Four of these lie lengthwise on an aluminium deck cover, 3 mm thick, and carry cargo that is slid in from a hinged end board. Measured from the cover's front edge, the deck supports the cover up to 26 mm, a cross rib supports it at 525 mm, and the end board's frame begins at 544 mm. When open, the board's surface lies 27.5 mm above the cover, and loads must pass from it without catching. Together the four share 300 kg, or 736 N each, spread along their length. They get wet and muddy, and 4,000 are needed a year.

Loads must slide across from the open board, so the top has to lie close to 27.5 mm. A 30 × 20 mm tube set on edge puts it 2.5 mm higher and also stiffens the thin cover.

Over the 499 mm between deck and rib, 736 N spread evenly gives 46 N m. With a 2 mm wall that is about 35 MPa. Alloy 6063-T6 is softened by welding but still keeps about 65 MPa, and being aluminium it can be welded straight to the cover. The same load on only two of the four would give about 70 MPa, which is too much, so 300 kg has to rest on all four.

Both ends are sawn 30° off square, so the tube is 537 mm long at the bottom and, before it is bevelled, 502 mm at the top. The saw cut alone isn't enough to lead a crate upwards: the end stands at 60° to the deck, and a square edge that arrives 2.5 mm below the top needs a push of about four times the weight on it, at a friction of 0.3. So each end has a bevel at 20° to the top, starting 4 mm below it, with its edges broken; the push then falls to about three quarters of that weight, and 482 mm of level top remain. This bevel cuts through the 2 mm wall, and the side walls alone would dig into a crate, so 20 mm of 15 × 5 mm aluminium flat bar is welded in under the top wall at each end; below it the tube stays open and drains. The bar is first tacked at its lower edge, then the bevel is milled through wall and bar, and the seam that this bares is welded and dressed flush: a weld laid on the sawn end would mostly be milled away. The foot of the tube stays clear of the end board's frame. Stock tube, two saw cuts, two pieces of flat bar with their welds and the two bevels are all it needs.

CAD program (FreeCAD, mm):

```python
"""Battery runner.

y is up, and the foot lies on the cover at y = -15. x runs along the tube, from 10.7 mm behind the cover's front edge.
"""

import math
import FreeCAD as App
import Part
from FreeCAD import Vector

RUNNER = (30, 20, 2)
RUNNER_MITRE = 30
RUNNER_SPANS = {"drive": (-569, -120), "battery": (-112, 425)}
BEVEL, BEVEL_DEEP, EDGE = 20, 4, 0.3  # angle to the top, start below the top, and what is taken off the bevel's edges
BEVEL_BAR = (20, 5, 15)  # flat bar behind each bevel: length, thickness, width


def tan(degrees):
    return math.tan(math.radians(degrees))


def rounded_bar(start, end, w, h, radius):
    """Bar from x = start to end, w along y and h along z, its long edges rounded."""
    bar = Part.makeBox(end - start, w, h, Vector(start, -w / 2, -h / 2))
    return bar.makeFillet(radius, [e for e in bar.Edges if e.BoundBox.XLength > (end - start) / 2])


def box_tube(length, w, h, wall):
    """Hollow section, w along y and h along z, longer by w than x = 0 to length at each end."""
    outer = rounded_bar(-w, length + w, w, h, 1.5 * wall)
    inner = rounded_bar(-w - 1, length + w + 1, w - 2 * wall, h - 2 * wall, 0.5 * wall)
    return outer.cut(inner)


def length_of(span):
    return span[1] - span[0]


def runner_length(bay):
    return length_of(RUNNER_SPANS[bay]) - RUNNER[0] * tan(RUNNER_MITRE)


def meet(first, second):
    """Point where two lines cross, each given as place along and up, and angle to the top."""
    (x1, y1, a1), (x2, y2, a2) = first, second
    x = (y2 - y1 + tan(a1) * x1 - tan(a2) * x2) / (tan(a1) - tan(a2))
    return x, y1 + tan(a1) * (x - x1)


def runner(bay):
    """The sawn tube with a flat bar under its top wall at each end, and the bevels milled through both."""
    length, top, wall = runner_length(bay), RUNNER[0] / 2, RUNNER[2]
    long, thick, wide = BEVEL_BAR
    low = top - BEVEL_DEEP
    foot = low * tan(RUNNER_MITRE)
    crest = foot + BEVEL_DEEP / tan(BEVEL)

    bars = []
    for x in (foot, length - foot - long):  # drawn into the wall, as one with it
        bars.append(Part.makeBox(long, thick + wall / 2, wide, Vector(x, top - wall - thick, -wide / 2)))
    piece = box_tube(length, *RUNNER).multiFuse(bars)

    # The mitre, the bevel and the breaks of its lower and upper edges, from below to above the tube:
    # place along and up, angle to the top; the bevel's side edges are broken by hand
    cuts = [
        (0, -top - 1, 0),
        (0, 0, 90 - RUNNER_MITRE),
        (foot, low - EDGE, (BEVEL + 90 - RUNNER_MITRE) / 2),
        (foot, low, BEVEL),
        (crest, top - EDGE, BEVEL / 2),
        (0, top + 1, 0),
    ]
    corners = [meet(a, b) for a, b in zip(cuts, cuts[1:])]
    deep = RUNNER[1] / 2 + 1
    points = [Vector(x, y, -deep) for x, y in corners]
    points += [Vector(length - x, y, -deep) for x, y in reversed(corners)]
    outline = Part.Face(Part.makePolygon(points + points[:1]))
    return piece.common(outline.extrude(Vector(0, 0, 2 * deep))).removeSplitter()


bay = "battery"

result = runner(bay)
Part.show(result)
```
